The motor's speed controller sheds about 20 W in hover and has to be cooled by the propeller's wash, which runs along the chord over the wing's back. Design the cover that closes its bay and carries it. Sizes are in mm.

- The drone stands nose up, and heights are from the ground. The opening is centred 378 out from the centre line at height 541, and is 100.8 along the span by 50.8, with corners of 6.4 radius.
- The back skin there lies 24.6, 22.1 and 16.6 from the chord plane at heights 516, 541 and 566, over the opening's middle. At height 541 it lies 23.2 from that plane at the opening's inner end and 21.1 at its outer end. The cover is flush with it.
- A ledge 3.4 wide runs round inside, 1.35 under the surface. M3 inserts stand on an 86 x 36 pattern, each square to the skin over it, 2.4 under the surface, in wells 9.2 across.
- The controller weighs 52 g. Its flat base is 72 x 26, with two M3 threads 64 apart along the span. Cooling fins fill 49 x 22 in the middle and stand 12 up from the base.
- Dust and spray must not pass freely.
- 60 a year.

The fins have to stand in the wash, yet the controller needs a flat seat under a curved skin. A pad of 74 x 28 is built up inside the cover, with its face 2.4 under the skin's tangent plane. The controller's base lies on it from inside and shuts the 52 x 24 window that its fins pass through. They then stand 9.6 out of the skin, open at both ends to air along the chord.

The cover is 100 x 50 and 1.2 thick, which leaves 0.4 all round. An M3 countersink is about 1.7 deep, more than that wall, so each corner has a round pad 2.4 deep that sits in the frame's well. Two more holes take the controller's screws from outside. The seats for their heads are flat and only 0.2 deep, so an M3 button head, 1.65 high, stands 1.45 out.

The outside follows the wing's double curve and the pad inside is flat, so it is printed in PA12 powder and painted. The fins' temperature is to be measured in hover.

The model, in CadQuery:

```python
"""Right controller cover."""

import math
import cadquery as cq

LEFT, RIGHT = -1, 1
LE_ROOT, LE_SWEEP = 611, 0.061  # leading edge: its height on the centre line, and its fall per mm of span
TE_ROOT, TE_SWEEP = 163, 0.166
NOSE_AHEAD, NOSE_WIDTH, NOSE_POWER = 240, 126, 1.85
CREST_BLEND = 20
HINGE_ROOT, HINGE_SWEEP = 247, 8.7
THICK_ROOT, THICK_TAPER = 27, 0.014  # half thickness
BODY_THICK, BODY_WIDTH, BODY_FULL = 49, 140, 0.55
NOSE_FULL, NOSE_FULL_WIDTH, NOSE_FULL_REACH = 0.25, 120, 0.48  # how much deeper the nose is round the packs, how wide and how far aft
CAMBER = 0.2
EDGE, LEAN = 1.3, 0.012  # half thickness of a trailing edge, and draft at a leading edge
WALL_DRAFT = 6
COVER_THICK = 1.2
COVER_PAD = 2.4
COVER_R = 6
COVER_SCREW_IN = 7
M3_CLEAR = 3.4
ESC_AT, ESC, ESC_SUNK, ESC_HOLES, ESC_COVER, ESC_WINDOW = (378, 541), (56, 26, 13), 2.4, 64, (100, 50), (52, 24)
SIN, COS = math.sin(math.radians(HINGE_SWEEP)), math.cos(math.radians(HINGE_SWEEP))
BACK = 1


def bump(x, width, power=2):
    return math.exp(-abs(x / width) ** power)


def outboard(x):
    """Distance from the centre line, rounded over the crest."""
    return math.hypot(x, CREST_BLEND)


def leading(x):
    return LE_ROOT - LE_SWEEP * outboard(x) + NOSE_AHEAD * bump(x, NOSE_WIDTH, NOSE_POWER)


def trailing(x):
    return TE_ROOT + TE_SWEEP * outboard(x)


def hinge_z(x):
    return HINGE_ROOT + abs(x) * SIN / COS


def foil(q, front, rear, thick, full=1):
    """Half thickness and height on a NACA four-digit section. q runs from 0 at the nose to 1 at the tail; full under 1 moves the crest aft."""
    s = q * q * (full + (1 - full) * q * q)
    shape = 2.969 * math.copysign(math.sqrt(s), q) - 1.26 * s - 3.516 * s**2 + 2.843 * s**3 - 1.036 * s**4
    return thick * shape + EDGE * q * q, front - (front - rear) * q * (LEAN + (1 - LEAN) * q)


def wing(x, q, side):
    """The wing blends into the body, whose nose is fuller round the packs. Its camber dies out at the hinge line."""
    front, rear, body = leading(x), trailing(x), bump(x, BODY_WIDTH)
    fade = max(0, 1 - (q * q * (front - rear) / (front - hinge_z(outboard(x)))) ** 2) ** 2
    nose = NOSE_FULL * bump(x, NOSE_FULL_WIDTH) * bump(q, NOSE_FULL_REACH, 3)
    thick = (THICK_ROOT - THICK_TAPER * outboard(x) + BODY_THICK * body) * (1 + side * CAMBER * fade + nose)
    return foil(q, front, rear, thick, 1 - BODY_FULL * body)


def inside(x, q, inset):
    """A point of the section at x that lies inset under the surface."""
    side = BACK if q else 0
    (h, z), (hq, zq), (hx, zx) = wing(x, q, side), wing(x, q + 1e-5, side), wing(x + 0.01, q, side)
    run = math.hypot(hq - h, zq - z)
    nh, nz = (z - zq) / run, (hq - h) / run
    inset *= math.hypot(1, ((hx - h) * nh + (zx - z) * nz) / 0.01)
    return (h - inset * nh if q else 0), z - inset * nz


def along_chord(x, z, inset):
    low, high = 0, 1
    for _ in range(30):
        q = (low + high) / 2
        low, high = (q, high) if inside(x, q, inset)[1] > z else (low, q)
    return q


def depth(x, z):
    """Distance of the skin from the chord plane."""
    return inside(x, along_chord(x, z, 0), 0)[0]


def contour(x, inset):
    """Points (y, z) of the back of a section, from the nose to the tail."""
    rear = wing(x, 1, BACK)[1]
    aft = rear + inset if inset < 1 else rear + 14 * inset
    end = along_chord(x, aft, inset)
    return [inside(x, end * k / 16, inset) for k in range(17)]


def half_section(x, points, past):
    """The back of a section, closed on the chord plane, or past it with draft."""
    (_, front), (y, rear), lean = points[0], points[-1], math.tan(math.radians(WALL_DRAFT))
    ends = [(y, rear), (-past, rear - (abs(y) + past) * lean), *([(-past, front + past * lean)] if past else []), (0, front)]
    ends = [cq.Vector(x, *p) for p in ends]
    skin = cq.Edge.makeSpline([cq.Vector(x, *p) for p in points], parameters=list(range(len(points))))
    return cq.Wire.assembleEdges([skin, *(cq.Edge.makeLine(a, b) for a, b in zip(ends, ends[1:]))])


def stations(x0, x1, pitch):
    """Even stations that run on past both ends, where a loft is less true."""
    return [pitch * k for k in range(math.floor(x0 / pitch) - 5, math.ceil(x1 / pitch) + 6)]


def hull(x0, x1, inset=0, past=0):
    """The solid under the skin of the back, from x0 to x1 and some way beyond."""
    sections = [half_section(x, contour(x, inset), past) for x in stations(x0, x1, 14)]
    return cq.Workplane(obj=cq.Solid.makeLoft(sections))


def on_skin(x, z):
    """The plane that touches the skin over a point of the plan."""
    normal = cq.Vector(depth(x - 0.5, z) - depth(x + 0.5, z), BACK, depth(x, z - 0.5) - depth(x, z + 0.5))
    return cq.Plane(origin=(x, depth(x, z), z), normal=normal)


def corners(size, at=(0, 0)):
    return [(at[0] + i * size[0] / 2, at[1] + j * size[1] / 2) for i, j in ((-1, -1), (1, -1), (1, 1), (-1, 1))]


def round_bar(plane, d, start, end):
    return cq.Workplane(plane).workplane(offset=start).circle(d / 2).extrude(end - start)


def square_bar(plane, size, start, end, radius):
    outline = cq.Sketch().rect(*size).vertices().fillet(radius)
    return cq.Workplane(plane).workplane(offset=start).placeSketch(outline).extrude(end - start)


def grown(size, by):
    return size[0] + 2 * by, size[1] + 2 * by


def countersink(plane, d, clear, deep):
    """For ISO 10642, whose head is 2.24 d across."""
    r = 1.12 * d
    return (
        cq.Workplane(cq.Plane(origin=plane.origin, xDir=plane.xDir, normal=plane.yDir * -1))
        .polyline([(0, -deep), (clear / 2, -deep), (clear / 2, clear / 2 - r), (r + 0.4, 0.4), (r + 0.4, 6), (0, 6)])
        .close()
        .revolve(360, (0, 0), (0, 1))
    )


FAR = 120
# Seen from the belly: along the span, toward the nose, out of the belly.
ESC_OPENING = cq.Plane(origin=(ESC_AT[0], 0, ESC_AT[1]), xDir=(1, 0, 0), normal=(0, -1, 0))
ESC_COVER_SCREWS = [on_skin(*p) for p in corners(grown(ESC_COVER, -COVER_SCREW_IN), ESC_AT)]
ESC_SKIN = on_skin(*ESC_AT)
ESC_BASE = cq.Plane(
    origin=ESC_SKIN.toWorldCoords((0, 0, -ESC_SUNK)),
    xDir=ESC_SKIN.zDir.cross(cq.Vector(0, 0, 1)),
    normal=ESC_SKIN.zDir,
)
ESC_SCREWS = [(s * ESC_HOLES / 2, 0) for s in (LEFT, RIGHT)]


def skin_layer(x, half, outer, inner, blank):
    """The part of a blank that lies between two depths under the skin."""
    layer = blank.intersect(hull(x - half, x + half, outer))
    return layer.cut(hull(x - half - 1, x + half + 1, inner, 1))


def cover_plate(opening, size, screws):
    blank = square_bar(opening, size, -FAR, -4, COVER_R)
    cover = skin_layer(opening.origin.x, 70, 0, COVER_THICK, blank)
    for screw in screws:
        cover = cover.union(round_bar(screw, 8.4, -COVER_PAD, -COVER_THICK / 2))
    return cover


def make_right_controller_cover():
    """The speed controller's base lies on a flat pad under it, and shuts the window. The fins stand 9.6 out of the skin, along the propeller's wash and open at both ends."""
    pad = square_bar(ESC_BASE, (ESC_HOLES + 10, ESC[1] + 2), 0, 2 * ESC_SUNK, 4)
    pad = pad.intersect(hull(ESC_AT[0] - 70, ESC_AT[0] + 70, COVER_THICK / 2))
    cover = (
        cover_plate(ESC_OPENING, ESC_COVER, ESC_COVER_SCREWS)
        .union(pad)
        .cut(square_bar(ESC_BASE, ESC_WINDOW, -1, 2 * ESC_SUNK, 1))
    )
    for screw in ESC_COVER_SCREWS:
        cover = cover.cut(countersink(screw, 3, M3_CLEAR, 4))
    heads = cq.Workplane(ESC_BASE).workplane(offset=ESC_SUNK - 0.2).pushPoints(ESC_SCREWS)
    cover = cover.cut(heads.circle(M3_CLEAR / 2).extrude(-ESC_SUNK))
    return cover.cut(heads.circle(6.6 / 2).extrude(2))


result = make_right_controller_cover()
```
